An adapter is needed between a right-angle gearbox and a 400 W servo motor. 200 a year.

Datum: the gearbox's input face, z towards the motor. The gearbox is 60 square there. It has a 38 mm pilot 1.8 high and four M4 threads, 8 deep, on a 45 circle, turned 15 degrees from the x axis. A clamp hub, 30 across, stands out to z 13.5. Its screw lies at x 10.5, z 7.5, and is turned from the +y side once the motor is in. It is an M4 cap screw, and its 7 mm head ends at y 7.5.

The motor has a 60 mm flange with a 50 pilot 3 high, four 5.5 through holes on a 70 circle at 45 degrees, and a 14 x 30 shaft. The hub's bore takes 28 of shaft, measured from its end face.

Torque is 1.5 N m. The motor, about 1.5 kg, hangs on this piece. Customers fit it themselves.

The clamp hub sets the thickness. It ends at 13.5, and a 3.5 deep pilot seat for the motor starts there, so the adapter is 17 thick. The motor's shaft then reaches 30 - 3.5 = 26.5 into the hub, inside its 28.

It is milled from 6061 plate, 60 square like both neighbours, with the corners cut by 4. The motor's 50 seat is in front and the gearbox's 38 seat behind, 2 deep for a 1.8 pilot, so the faces meet first. A 33 bore gives the hub 1.5 all round. The head of the clamp screw stands out further, to 15.9 from the axis, and still has 0.6.

The motor's holes are plain, so the adapter has the threads: M5, 12 deep, from the front. The gearbox screws must disappear under the motor. Their counterbores leave 9 under the heads, which end 0.5 below the pilot seat's floor. An M4 x 16 then has 7 in the gearbox.

A 7 mm hole from the +y side leads straight to the clamp screw, so a customer can fit or change the motor without opening the gearbox.

The model, in OpenSCAD:

```openscad
// Motor adapter.

$fn = 96;

PITCH = 0.8;  // M5
CLEAR = 4.5;  // M4
COUNTERBORE = 8;  // M4
LEAD = 0.5;  // lead-in of the pilot seats
POINT = 118;
GEAR_D = 60;
GEAR_EDGE = 4;
CLAMP_L = 12;
CLAMP_SCREW_R = 10.5;
ADAPTER_T = 17;
MOTOR_PILOT = 50;
MOTOR_PILOT_L = 3.5;
MOTOR_THREAD = 12;
MOTOR_PCD = 70;
ADAPTER_BORE = 33;
ADAPTER_PCD = 45;
ADAPTER_TURN = 15;
ADAPTER_GRIP = 9;
ADAPTER_SEAT = 38;
ADAPTER_SEAT_L = 2;
JACK_D = 7;
JACK_R = 21;
JACK_DEPTH = 3;
JACK_TURN = -25;
ADAPTER_ACCESS_D = 7;
CLAMP_AT = ADAPTER_T - MOTOR_PILOT_L - CLAMP_L / 2;
eps = 0.01;

// Depth of the core hole under a blind thread.
function drilled(pitch, thread) = thread + 3 * pitch;

// A square with chamfered corners.
module chamfered_square(size, edge) {
    a = size / 2;
    b = size / 2 - edge;
    polygon([[a, -b], [a, b], [b, a], [-b, a], [-a, b], [-a, -b], [-b, -a], [b, -a]]);
}

// Places count cutters evenly on a circle.
module around(radius, turn, count) {
    for (k = [0 : count - 1])
        rotate(turn + 360 / count * k)
            translate([radius, 0, 0])
                children();
}

// The cutters below go down from z = 0.

// A drilled hole that ends in the drill's point.
module blind(diameter, depth) {
    r = diameter / 2;
    rotate_extrude()
        polygon([[0, -depth - r / tan(POINT / 2)], [r, -depth], [r, eps], [0, eps]]);
}

module tapped(size, pitch, thread) {
    blind(size - pitch, drilled(pitch, thread));
    bore(size, thread);
}

// A flat-bottomed bore with its lead-in.
module seat(diameter, depth, lead = LEAD) {
    r = diameter / 2;
    rotate_extrude()
        polygon([[0, -depth], [r, -depth], [r, -lead], [r + lead + eps, eps], [0, eps]]);
}

module bore(diameter, depth) {
    translate([0, 0, -depth])
        cylinder(d = diameter, h = depth + eps);
}

difference() {
    linear_extrude(ADAPTER_T)
        chamfered_square(GEAR_D, GEAR_EDGE);

    translate([0, 0, ADAPTER_T]) {
        seat(MOTOR_PILOT, MOTOR_PILOT_L);
        bore(ADAPTER_BORE, ADAPTER_T + eps);
        around(MOTOR_PCD / 2, 45, 4)
            tapped(5, PITCH, MOTOR_THREAD);
        around(ADAPTER_PCD / 2, ADAPTER_TURN, 4) {
            bore(CLEAR, ADAPTER_T + eps);
            bore(COUNTERBORE, ADAPTER_T - ADAPTER_GRIP);
        }
        around(JACK_R, JACK_TURN, 2)
            blind(JACK_D, MOTOR_PILOT_L + JACK_DEPTH);
    }

    rotate([180, 0, 0])
        seat(ADAPTER_SEAT, ADAPTER_SEAT_L);

    translate([CLAMP_SCREW_R, GEAR_D / 2, CLAMP_AT])
        rotate([-90, 0, 0])
            bore(ADAPTER_ACCESS_D, GEAR_D / 2);
}
```
